Inside a driven rover wheel, a standing part must hold the gearmotor and carry the turning hub. Measured along the axle from the wheel's middle, positive toward the leg, the 32 mm gearmotor's face is at -43 mm, with a 16 mm pilot and four M3 threads on a 26 mm circle; on its shaft a 36 mm coupling dog turns, whose near face is at -46.6 mm; two 45 x 58 x 7 bearings, already pressed into the hub, lie at -27 to -20 and 28 to 35 mm; a felt ring wipes a 52 mm land at 47 to 52 mm; and the leg's face, with a 37 mm bore and four 4.5 mm holes on a 44.5 mm circle, is at 56 mm. It takes 8.5 Nm of motor reaction and 200 N sideways at a 90 mm wheel radius, in dry sand, and we need eight a year.

Both bearings and the gearmotor must share one axis, so I turn this from 6061-T6 with the two bearing seats and the motor's 16 mm pilot in one chucking. A 33 mm bore clears the motor, which is screwed to a 3 mm end wall with countersunk M3.

The hub arrives with its bearings in place, so their inner rings have to slide on. The seats are 44.98 mm, and between them the sleeve is relieved to 40 mm, so that the first bearing drags over a short length only. A 49 mm shoulder stops one bearing, and a circlip in a 42.5 mm groove holds the other. The circlip's lugs reach out to a 56 mm circle, past the 49.2 mm inner ring, so right against the bearing they would rub on the turning seal and outer ring. The groove therefore lies 1 mm away from the bearing, at -29.85 to -28 mm, and a steel spacer ring of 45.1 mm bore, 48.5 mm outside and 1 mm thick goes between the two. The seat starts at -34 mm, which leaves 4.15 mm behind the groove; a circlip of this size asks for 3.8 mm.

The side push makes a couple of 18 Nm, or 327 N on bearings 55 mm apart. In the 3.5 mm wall of the relief, this gives 327 × 50.5 / 3372, about 5 MPa. The leg end has a 3 mm spigot and four blind M4 threads.

CAD program (build123d, mm):

```python
"""Motor sleeve."""

import math
from collections import defaultdict, namedtuple
from build123d import *

UP = (0, 0, 1)
DOWN = (0, 0, -1)
STANDING = (Align.CENTER, Align.CENTER, Align.MIN)
PITCH = {3: 0.5, 4: 0.7, 5: 0.8, 6: 1, 12: 1.75}
CLEAR = {3: 3.4, 4: 4.5, 5: 5.5}
SINK = 2.24  # ISO 10642 head, in diameters
G6 = 0.02
PILOT = 0.08
LEAD_IN = 0.5
Bore = namedtuple("Bore", "at along d depth kind blind", defaults=("plain", False))
Turned = namedtuple("Turned", "start outer inner edge", defaults=((), LEAD_IN))
Groove = namedtuple("Groove", "d z0 z1")


def polar(r, angle):
    return r * math.cos(math.radians(angle)), r * math.sin(math.radians(angle))


def bolt_circle(d, count, first=0):
    return [polar(d / 2, first + 360 * k / count) for k in range(count)]


def bores(points, z, along, *rest):
    return [Bore((x, y, z), along, *rest) for x, y in points]


WHEEL_BEARINGS = (-27, 28)
STRUT_IN = 56
GEARHEAD_FACE, GEARHEAD_PILOT, SLEEVE_WALL, SLEEVE_PILOT, SEAL_LAND = -43, 16, 3, 37, 52
SLEEVE = Turned(GEARHEAD_FACE - SLEEVE_WALL, [(40, -34), (45 - G6, WHEEL_BEARINGS[1] + 7), (49, 38), (SEAL_LAND, STRUT_IN), (SLEEVE_PILOT - PILOT, STRUT_IN + 3)], [(GEARHEAD_PILOT, GEARHEAD_FACE), (33, STRUT_IN + 3)])
SLEEVE_WAIST = Groove(40, WHEEL_BEARINGS[0] + 8, WHEEL_BEARINGS[1] - 1)  # the standing inner rings slide onto two short seats
CIRCLIP_SPACER_T = 1  # a loose ring, 45.1 x 48.5, keeps the circlip's lugs off the turning seal and outer ring
CIRCLIP_GROOVE = Groove(42.5, WHEEL_BEARINGS[0] - CIRCLIP_SPACER_T - 1.85, WHEEL_BEARINGS[0] - CIRCLIP_SPACER_T)
GEARHEAD_SCREWS, SLEEVE_SCREWS = bolt_circle(26, 4, 45), bolt_circle(44.5, 4, 45)
SLEEVE_BORES = bores(GEARHEAD_SCREWS, SLEEVE.start, UP, 3, SLEEVE_WALL, "sink") + bores(SLEEVE_SCREWS, STRUT_IN, DOWN, 4, 10, "tap", True)


def contour(shape, inside=False):
    """The (r, z) corners along the outside or the bore of a turned shape, with its edges chamfered."""
    steps, sign, c = (shape.inner, -1, shape.edge) if inside else (shape.outer, 1, shape.edge)
    points, z = [], shape.start
    for k, (d, end) in enumerate(steps):
        r = d / 2
        first, last = k == 0 or sign * (d - steps[k - 1][0]) > 2 * c, k == len(steps) - 1 or sign * (d - steps[k + 1][0]) > 2 * c
        blend = k > 0 and abs(d - steps[k - 1][0]) < 2 * c
        points += [(r - sign * c, z), (r, z + c)] if first else [(r, z + c * blend)]
        points += [(r, end - c), (r - sign * c, end)] if last else [(r, end)]
        z = end
    return points


def section(shape):
    bore = contour(shape, True) or [(0, shape.start), (0, shape.outer[-1][1])]
    with BuildSketch(Plane.XZ) as half:
        Polygon(*contour(shape), *bore[::-1], align=None)
    return half.sketch


def drilled(bore):
    """Size and depth of the drill that starts a hole."""
    if bore.kind == "tap":
        return bore.d - PITCH[bore.d], bore.depth + 3 * PITCH[bore.d] * bore.blind
    if bore.kind == "ream":
        return round(bore.d - 0.2, 1), bore.depth + 1 * bore.blind
    return CLEAR[bore.d] if bore.kind == "sink" else bore.d, bore.depth


def drill(holes):
    alike = defaultdict(list)
    for bore in holes:
        alike[bore._replace(at=None, along=None)].append(Plane(bore.at, z_dir=bore.along).location)
    for bore, mouths in alike.items():
        d, depth = drilled(bore)
        with Locations(*mouths):
            Cylinder(max(d, bore.d) / 2, bore.depth, align=STANDING, mode=Mode.SUBTRACT)
            if bore.kind == "sink":
                Cone(SINK * bore.d / 2, bore.d / 2, (SINK - 1) * bore.d / 2, align=STANDING, mode=Mode.SUBTRACT)
            if bore.kind == "ream":
                Cone(bore.d / 2 + 0.3, bore.d / 2 - 0.2, 0.5, align=STANDING, mode=Mode.SUBTRACT)
            if bore.blind:
                Cylinder(d / 2, depth, align=STANDING, mode=Mode.SUBTRACT)
                with Locations((0, 0, depth)):
                    Cone(d / 2, 0, 0.3 * d, align=STANDING, mode=Mode.SUBTRACT)


def groove(g, out_to):
    with BuildSketch(Plane.XY.offset(g.z0)) as ring:
        Circle(out_to / 2)
        Circle(g.d / 2, mode=Mode.SUBTRACT)
    extrude(ring.sketch, g.z1 - g.z0, mode=Mode.SUBTRACT)


def waist(g, from_d):
    """A wide groove with a lead-in at each rim."""
    r, c = from_d / 2, LEAD_IN
    with BuildSketch(Plane.XZ) as cut:
        Polygon((g.d / 2, g.z0), (r - c, g.z0), (r + c, g.z0 - 2 * c), (r + c, g.z1 + 2 * c), (r - c, g.z1), (g.d / 2, g.z1), align=None)
    revolve(cut.sketch, Axis.Z, mode=Mode.SUBTRACT)


with BuildPart() as p:
    revolve(section(SLEEVE), Axis.Z)
    waist(SLEEVE_WAIST, SLEEVE.outer[1][0])
    groove(CIRCLIP_GROOVE, SEAL_LAND)
    drill(SLEEVE_BORES)

result = p.part
```
